Batteries slide into the drone's rack from its end, and I need the door that keeps them in. The rack is a channel of 2 mm sheet, 232 mm wide inside, with 3 mm bend radii at the floor; 123 mm is free above the floor, but only 119.7 mm under some screw heads where the door comes out. The floor has two slots, 24.4 by 2.4 mm, centred 60 mm to either side of the middle, and the door stands in them. On each side wall a spring plunger, 6 mm in diameter, reaches 5 mm inwards, 86 mm above the floor and 12.5 mm inboard of the door's outer face; its riveted rim stands 0.6 mm in from the wall. The batteries stop 7 mm short of the door, and a foam pad, 190 by 20 mm, fills that gap at mid-height. Allow for 410 N outwards, three times the weight of two packs. The packs need cooling air. No tools, no loose fasteners. 120 a year.

The door must come out by hand yet hold 410 N, so the floor takes its foot and the plungers its top. It is 2 mm 5052 sheet, which folds without cracking, cut by laser and bent once at each side and once at the top.

Two tabs, 24 mm wide, drop 4 mm into the floor slots. The side flanges are 21 mm deep and carry 6.6 mm holes for the plungers, drilled after bending so that bend errors don't shift them. With the push at mid-height, each plunger takes about 410 × 57 / 86 / 2 = 136 N, and each tab 69 N.

Flat sheet between them would be too weak. If the pad presses evenly, plungers, tabs and pad bend the middle of the door with 136 × 114 + 69 × 60 − 205 × 47.5 = 9900 N mm. The middle slots leave 62 mm of sheet there, so the stress would be 9900 / (62 × 2² / 6) = 240 MPa, and 5052-H32 yields at about 190 MPa. So the top edge has a lip, 200 mm long, folded to stand 10 mm out from the outer face. That raises the second moment of area from 41 to about 820 mm⁴ and brings the stress down to about 120 MPa, or 135 MPa since a lip on one edge makes the sheet bend askew. Beside the lip the edge is cut 5 mm lower, where the bend begins, so that the fold doesn't tear it.

At 230 mm wide the door has 1 mm of play a side, and passes the plungers' rims with 0.4 mm. Its lower corners are raised 4 mm to clear the rack's bends. It stands 114 mm above the floor, which leaves 9 mm over it, and 5.7 mm under the screw heads, enough to lift the 4 mm tabs out. Two rows of slots let air through and leave a solid band of 36 mm between them for the pad.

The model, in CadQuery:

```python
"""Gate. Its outer face lies on z = 0, its flanges rise and its lip points down; y is the height above the rack's floor."""

import cadquery as cq

CLEAR = {3: 3.4, 4: 4.5, 5: 5.5, 6: 6.6, 8: 9}
LEG_Y = 133
FITTING_W = 30
SHEET_T, BEND_R = 2, 3
RACK_W = 2 * LEG_Y - FITTING_W
VENT_PITCH = 22.5
SLOT_W = 11
SLOT_L = 26
PACK = (109, 218, 116)
PAD_SQUEEZED = 7
GATE_H, GATE_FLANGE, GATE_TAB, GATE_TAB_L, GATE_TAB_Y, GATE_PLAY = 114, 21, 24, 4, 60, 2  # its flanges pass the plungers' rivets
GATE_LIP, GATE_LIP_L = 10, 200  # folded outward along the top, it stiffens the sheet against the packs
GATE_EDGE = GATE_H - BEND_R - SHEET_T  # top of the sheet beside the lip, where the lip's bend begins
PLUNGER_AT = (222, 88)
PLUNGER_PIN = 6
KEEL_T = 15
GATE_X = KEEL_T / 2 + 2 * PACK[0] + PAD_SQUEEZED  # inner face

GATE_W, GATE_LIFT = RACK_W - 2 * SHEET_T - GATE_PLAY, BEND_R + 1  # its flanges clear the rack's bends


def gate_face(width):
    """The gate seen from outside, with the two tabs that stand in the rack's floor."""
    middle = cq.Workplane("XY").box(2 * GATE_TAB_Y + 2 * GATE_TAB, GATE_EDGE, GATE_FLANGE, centered=(True, False, False))
    tabs = (
        cq.Workplane("XY")
        .pushPoints([(-GATE_TAB_Y, 0), (GATE_TAB_Y, 0)])
        .rect(GATE_TAB, 2 * GATE_TAB_L)
        .extrude(GATE_FLANGE)
    )
    slots = (
        cq.Workplane("XY")
        .pushPoints([(VENT_PITCH * k, y) for k in range(-4, 5) for y in (26, 88)])
        .slot2D(SLOT_L, SLOT_W, 90)
        .extrude(GATE_FLANGE)
    )
    return (
        cq.Workplane("XY", origin=(0, GATE_LIFT, 0))
        .box(width, GATE_EDGE - GATE_LIFT, GATE_FLANGE, centered=(True, False, False))
        .union(middle)
        .union(tabs)
        .cut(slots)
    )


inside = (
    cq.Workplane("XY", origin=(0, 0, SHEET_T))
    .box(GATE_W - 2 * SHEET_T, 2 * GATE_H, 2 * GATE_FLANGE, centered=(True, True, False))
    .edges("|Y and <Z")
    .fillet(BEND_R)
)
gate = (
    cq.Workplane("XY")
    .box(GATE_W, 2 * GATE_H, GATE_FLANGE, centered=(True, True, False))
    .edges("|Y and <Z")
    .fillet(BEND_R + SHEET_T)
    .cut(inside)
    .intersect(gate_face(GATE_W + 2))
)

lip = (  # it starts within the sheet, above the slots
    cq.Workplane("YZ")
    .moveTo(GATE_H - 2 * (BEND_R + SHEET_T), 0)
    .lineTo(GATE_EDGE, 0)
    .tangentArcPoint((BEND_R, -BEND_R))
    .lineTo(GATE_H - SHEET_T, -GATE_LIP)
    .lineTo(GATE_H, -GATE_LIP)
    .lineTo(GATE_H, -BEND_R)
    .tangentArcPoint((-BEND_R - SHEET_T, BEND_R + SHEET_T))
    .lineTo(GATE_H - 2 * (BEND_R + SHEET_T), SHEET_T)
    .close()
    .extrude(GATE_LIP_L / 2, both=True)
)

plunger_holes = (
    cq.Workplane("YZ")
    .center(PLUNGER_AT[1] - SHEET_T, GATE_X + SHEET_T - PLUNGER_AT[0])
    .circle(CLEAR[PLUNGER_PIN] / 2)
    .extrude(GATE_W, both=True)
)

result = gate.union(lip).cut(plunger_holes)
```
